Pushed outward 6 mm by a hardened cone, this slide carries one finger of a six-jaw gripper; 1,800 a year, from a shop that can't nitride. Heights are from the slot's floor, radii from the gripper's axis, jaws closed. The T-slot is 11 × 6.5 mm with a 6 mm neck and 1.1 mm lip chamfers, in a head 13 mm high and 25 mm in radius. The cone (half-angle 40.6°, 7 mm radius at the floor, 10 mm tip at 2.3 mm) lifts with 104 N per jaw at most. A return spring, 4.7 mm outside and 13 mm long, pushes inward from a fixed 2 mm pin at 21.5 mm radius, 5.5 mm high, through a 4.9 mm cap. An ejector's 3 mm arms lie 30° to either side, from 13.2 mm up, and its 6 mm rod runs up the axis. The finger needs three M3 at radii 9.5, 15.5 and 21.5 mm, with 4 mm sleeves. The pin is pressed in through the outermost of these holes, once slide, spring and cap are in place, so that hole must open into the spring's bore.

With the jaws closed, the cone touches a flat ramp along a line only 3.1 mm long. Without friction, a lift of 104 N means 104 / sin 40.6° = 160 N square to the ramp, or about 490 MPa of contact pressure, so the surface must be hard. Without nitriding, I take 420 stainless: milled soft, hardened right through, then ground on the ramp, the sliding faces and the sleeve seats.

The foot is 10.8 × 6.42 mm and the neck 5.92 mm, which leaves 0.08 mm of play in height and at the neck. The top stands 0.5 mm above the head, so a finger never rubs on it. Both inner ends narrow to a 60° wedge to clear the other jaws and the ejector's arms. The foot's tip is cut off at 4.2 mm radius, 1.2 mm clear of the ejector's rod.

A 5 mm bore from the outer end holds the spring and leaves about 0.85 mm behind the ramp. A slot 2.5 mm wide below it passes the pin through the whole stroke. The bore's top lies 7.5 mm under the finger face, which limits how far a finger screw may enter.

The part in CadQuery (millimetres):

```python
"""Jaw."""

import cadquery as cq
from math import radians, tan

JAWS = 6
SPREAD = 6
LIFT = 7  # stroke of the cone
SLOPE = SPREAD / LIFT  # of cone and ramps: a half-angle of 40.6 degrees
BREAK = 0.2  # edge break
PITCH = {2.5: 0.45, 3: 0.5, 4: 0.7, 5: 0.8, 6: 1.0}  # ISO 261 coarse
BODY_D = 50
SLOT_NECK = 6
SLOT_W = 11
SLOT_H = 6.5
JAW_R, JAW_H, JAW_PLAY, FOOT_W, ROOT_R = 24.5, 13.5, 0.08, 10.8, 1  # the head's coat leaves 0.055 of the play
JAW_EDGE = 0.4
NECK_W, FOOT_H = SLOT_NECK - JAW_PLAY, SLOT_H - JAW_PLAY
NOSE_APEX, NOSE_R = 3.8, 1.5
FOOT_APEX, FOOT_NOSE = 0.6, 4.2
RAMP_X = 7
FINGER_M, FINGER_X, FINGER_PITCH = 3, 15.5, 6  # three M3 for a finger
FINGER_DEPTH, FINGER_CORE = 8.5, 9.5  # a finger screw may enter 7.5
SLEEVE_D, SLEEVE_DEPTH = 4, 2  # 4 H7 for centring sleeves
JAW_BORE, JAW_BORE_Z, JAW_BORE_MOUTH = 5, 3.5, 6
JAW_BORE_X, JAW_BORE_R = 7, 0.5  # floor of the spring bore and its corner
PIN_SLOT_W = 2.5
PIN_SLOT_X = 14


def wedge(apex, nose, width):
    """Corners of a bar along X that narrows, at the angle between two jaws, toward apex."""
    slope = tan(radians(180 / JAWS))
    side = [(nose, (nose - apex) * slope), (apex + width / 2 / slope, width / 2), (BODY_D, width / 2)]
    return [(x, -y) for x, y in side if y] + side[::-1]


def neck(reach=JAW_R, width=NECK_W):
    """The neck: a round nose between the ejector's arms, and an outer end that follows the head."""
    return (
        cq.Workplane()
        .polyline(wedge(NOSE_APEX, NOSE_APEX, width))
        .close()
        .extrude(JAW_H)
        .edges("|Z")
        .edges("<X")
        .fillet(NOSE_R)
        .intersect(cq.Workplane().circle(reach).extrude(JAW_H))
    )


def foot():
    """The foot's outline: it reaches further in, so that the slot's lips bear right over the cone."""
    return (
        cq.Workplane()
        .polyline(wedge(FOOT_APEX, FOOT_NOSE, FOOT_W))
        .close()
        .extrude(JAW_H)
        .intersect(cq.Workplane().circle(JAW_R).extrude(JAW_H))
        .edges("|Z")
        .edges("<Y or >Y")
        .edges(">X")
        .fillet(JAW_EDGE)
    )


# Inverted T, trimmed to the foot's plan
root = cq.selectors.BoxSelector(
    (1, -SLOT_NECK / 2, FOOT_H - 0.1), (BODY_D / 2 + 1, SLOT_NECK / 2, FOOT_H + 0.1), boundingbox=True
)
jaw = (
    cq.Workplane()
    .box(BODY_D, SLOT_W, FOOT_H, centered=(False, True, False))
    .union(neck(BODY_D / 2))
    .edges(root)
    .fillet(ROOT_R)
    .intersect(foot())
    .faces(">Z")
    .edges()
    .chamfer(JAW_EDGE)
)

# Ramp for the cone
jaw = jaw.cut(
    cq.Workplane("XZ")
    .polyline([(0, 0), (RAMP_X, 0), (0, RAMP_X / SLOPE)])
    .close()
    .extrude(FOOT_W, both=True)
)

# Spring bore, and the slot that passes the abutment pin
jaw = (
    jaw.copyWorkplane(cq.Workplane("YZ", origin=(JAW_R, 0, JAW_BORE_Z)))
    .pushPoints([(0, 0)])
    .cskHole(JAW_BORE, JAW_BORE_MOUTH, 90, JAW_R - JAW_BORE_X)
    .edges(cq.selectors.NearestToPointSelector((JAW_BORE_X, 0, JAW_BORE_Z)))
    .fillet(JAW_BORE_R)
    .cut(
        cq.Workplane(origin=(JAW_R, 0, 0))
        .slot2D(2 * (JAW_R - PIN_SLOT_X), PIN_SLOT_W)
        .extrude(JAW_BORE_Z)
    )
)

# Finger threads, their cores and the sleeve seats
top = cq.Workplane(origin=(FINGER_X, 0, JAW_H))
jaw = (
    jaw.copyWorkplane(top)
    .rarray(FINGER_PITCH, 1, 3, 1)
    .hole(FINGER_M, FINGER_DEPTH)
    .copyWorkplane(top)
    .rarray(FINGER_PITCH, 1, 3, 1)
    .hole(FINGER_M - PITCH[FINGER_M], FINGER_CORE)
    .copyWorkplane(top)
    .rarray(FINGER_PITCH, 1, 3, 1)
    .cskHole(SLEEVE_D, SLEEVE_D + 2 * BREAK, 90, SLEEVE_DEPTH)
)

result = jaw
```
